A robot's undriven track pulley needs an axle that turns in its housing while a separate flipper shaft of 20 passes through it and swings on its own. In millimetres from the robot's middle plane, two 35 x 55 x 10 bearings start at 40 and 77, a lip seal for a 40 land spans 88 to 95, the pulley's 35 bore, keyed with a 6 x 6 x 18 key, spans 97 to 118, and the shaft runs in collar bushes of 23 outside and 15 long at both ends, with an O-ring of 1.8 cord inside the outer one; a gear ends at 33.5 and the belt flange's 35 bore at 128.8. The belt pulls with up to 1.8 kN, centred at 68.5, in water and grit, and 20 axles are needed a year.

Water reaches the outer end, so I turn the axle from stainless 303.

It runs from 35.2 to 130.8. That leaves room for a bush collar before the gear. The bearing seats are 35.01, a light press. A collar of 40 from 87 to 97 does three jobs: it stops the outer bearing, carries the seal and stops the pulley. DIN 471 grooves inside the first bearing and outside the pulley take circlips, so nothing is threaded.

The bore is 21 in the middle, clear of the shaft, and 23 at both ends for the bushes. The outer counterbore is 17.4 deep, which leaves 2.4 behind the bush for the O-ring.

Beside the pulley, bending is 1,800 x 0.0285 = 51 N m. On a 35/21 section that gives 14 MPa, so ordinary stainless is ample for strength. It is too soft for the seal, though: 303 stays under 30 HRC, and a lip in grit needs a land of at least 45, so a plain collar would wear a groove and leak. I therefore have the collar turned to 39.9, hard-chromed and plunge-ground to 40. That leaves 0.05 of chrome at about 900 HV, where 45 HRC is about 450. The bearing and pulley seats are masked in the bath, so that they keep their fits.

CAD program (CadQuery, mm):

```python
"""Idle axle."""

import cadquery as cq

PULLEY_HUB_X = 97
PULLEY_END = 118
AXLE_D = 35
AXLE_BORE = 21
AXLE_END = 130.8
IDLE_AXLE_X = 35.2
AXLE_BEARING = (35, 55, 10)
AXLE_BEARINGS = (40, 77)
CIRCLIPS = (AXLE_BEARINGS[0] - 1.5, PULLEY_END + 0.1)
GROOVE_D, GROOVE_W = 33, 1.6  # DIN 471
GROOVES = (AXLE_BEARINGS[0] - GROOVE_W, CIRCLIPS[1])
KEY_L = 18
KEY_W = 6
PULLEY_KEY_X = 107

start = IDLE_AXLE_X
collar_start = AXLE_BEARINGS[1] + AXLE_BEARING[2]
key_floor = AXLE_D / 2 - (KEY_W + 1) / 2

# the collar is the seal's land: turned to 39.9, hard-chromed and plunge-ground to 40
axle = (
    cq.Workplane("XY", origin=(0, 0, start))
    .circle((AXLE_D + 0.01) / 2)
    .extrude(collar_start - start)
    .faces(">Z")
    .workplane()
    .circle(40 / 2)
    .extrude(PULLEY_HUB_X - collar_start)
    .faces(">Z")
    .workplane()
    .circle((AXLE_D - 0.06) / 2)
    .extrude(AXLE_END - PULLEY_HUB_X)
)

# bore, widened at both ends
axle = axle.faces(">Z").workplane().hole(AXLE_BORE)
axle = axle.faces(">Z").workplane().hole(23, 17.4)
axle = axle.faces("<Z").workplane().hole(23, 17)

# lead-in chamfers on the ends and the collar
axle = axle.faces("<Z or >Z").edges().chamfer(0.5)
axle = axle.edges("%CIRCLE").edges(cq.selectors.RadiusNthSelector(-1)).chamfer(0.5)

for z in GROOVES:
    axle = axle.cut(
        cq.Workplane("XY", origin=(0, 0, z))
        .circle((AXLE_D + 2) / 2)
        .circle(GROOVE_D / 2)
        .extrude(GROOVE_W)
    )

# DIN 6885 seat on the +x side
axle = axle.cut(
    cq.Workplane("YZ", origin=(key_floor, 0, PULLEY_KEY_X))
    .slot2D(KEY_L, KEY_W, 90)
    .extrude(AXLE_D - key_floor)
)

result = axle
```
